A camera's pitch motor sits in an open-ended hollow drum, and this part closes the drum and carries the motor's fixed half. Seen along the pitch axis, the drum's end is a round of 8.7 mm radius that tapers to 9.2 mm high at a flat edge 14.7 mm behind the axis; its wall is 1.1 mm thick at the mouth, and a 3.2 mm boss for a 1.4 mm screw ends flush with it, 10.3 mm behind and 1.6 mm below the axis. The motor's 14 mm base lies level with the drum's mouth and has M1.4 threads 4.5 mm above and below the axis, for screws 3 mm long. Torque reaches 5 mN m and the 9 g camera partly hangs on this motor, on a drone flown outdoors; 50,000 a year.

The cap is a small bracket as much as a lid, because it places the motor on the pitch axis. The torque is slight: 5 N mm between the screw and the front end of a locating rib, at a lever of 6 mm, is 0.8 N. ABS is enough, moulded 1.4 mm thick to the drum's outline, with a broad bevel round the outer edge.

One screw alone would let the cap turn. Two ribs 1.2 mm deep therefore reach into the drum behind the motor and follow its inner wall with about 0.1 mm of play. Together with the screw they locate the cap and take the torque.

Three screw holes are counterbored to leave 1 mm of plastic under each head. The motor's 3 mm screws then reach 2 mm into their threads, and the counterbores are 0.4 mm deep. The inner face is flat where the motor's base bears, since any tilt there would tilt the camera's axis.

The part in CadQuery (millimetres):

```python
"""Motor drum cap. x runs outward along the pitch axis, y to the rear and z up; the drum's mouth lies at x = 18.9."""

import math
import cadquery as cq

SEAT = 1.0  # plastic under a screw's head
SMALL = dict(clear=1.6, head=3.1)
M14_CLEAR = 1.6
G_PITCH = 9
DRUM_R, DRUM_OUT, DRUM_CAP = 8.7, 18.9, 1.4
YOKE_BACK = 14.7
YOKE_HALF = 4.6
DRUM_SCREW = (10.3, -1.6)

G_HOLES_UPRIGHT = [(0, G_PITCH / 2), (0, -G_PITCH / 2)]


def teardrop(x, less=0.0):
    """The side view of a drum and its arm, in (y, z)."""
    lean = math.asin(DRUM_R / math.hypot(YOKE_BACK, YOKE_HALF)) - math.atan2(YOKE_HALF, YOKE_BACK)
    r, back = DRUM_R - less, YOKE_BACK - less
    touch = (r * math.sin(lean), r * math.cos(lean))
    corner = touch[1] - (back - touch[0]) * math.tan(lean)
    return (
        cq.Workplane("YZ", origin=(x, 0, 0))
        .moveTo(*touch)
        .threePointArc((-r, 0), (touch[0], -touch[1]))
        .lineTo(back, -corner)
        .lineTo(back, corner)
        .close()
        .val()
    )


def drum(x0, x1, less0=0.0, less1=0.0):
    return cq.Workplane(obj=cq.Solid.makeLoft([teardrop(x0, less0), teardrop(x1, less1)], True))


face = DRUM_OUT + DRUM_CAP
cap = drum(DRUM_OUT, face - 0.9, 0, 0.02).union(drum(face - 0.9, face, 0.02, 0.9))

# two ribs locate it in the drum
rim = drum(DRUM_OUT - 1.2, DRUM_OUT + 0.2, 1.2, 1.18).cut(drum(DRUM_OUT - 1.2, DRUM_OUT + 0.2, 2.1, 2.1))
ribs = rim.intersect(
    cq.Workplane("XY", origin=(0, 5.4, 0)).box(face, 9.6 - 5.4, 2 * DRUM_R, centered=(False, False, True))
)
cap = cap.union(ribs)

outside = cq.Workplane("YZ", origin=(face, 0, 0))
cap = (
    cap.copyWorkplane(outside)
    .pushPoints([DRUM_SCREW])
    .cboreHole(SMALL["clear"], SMALL["head"], DRUM_CAP - SEAT)
)

# carries the pitch motor's stator
cap = (
    cap.copyWorkplane(outside)
    .pushPoints(G_HOLES_UPRIGHT)
    .cboreHole(M14_CLEAR, 2.9, DRUM_CAP - SEAT)
)

result = cap
```
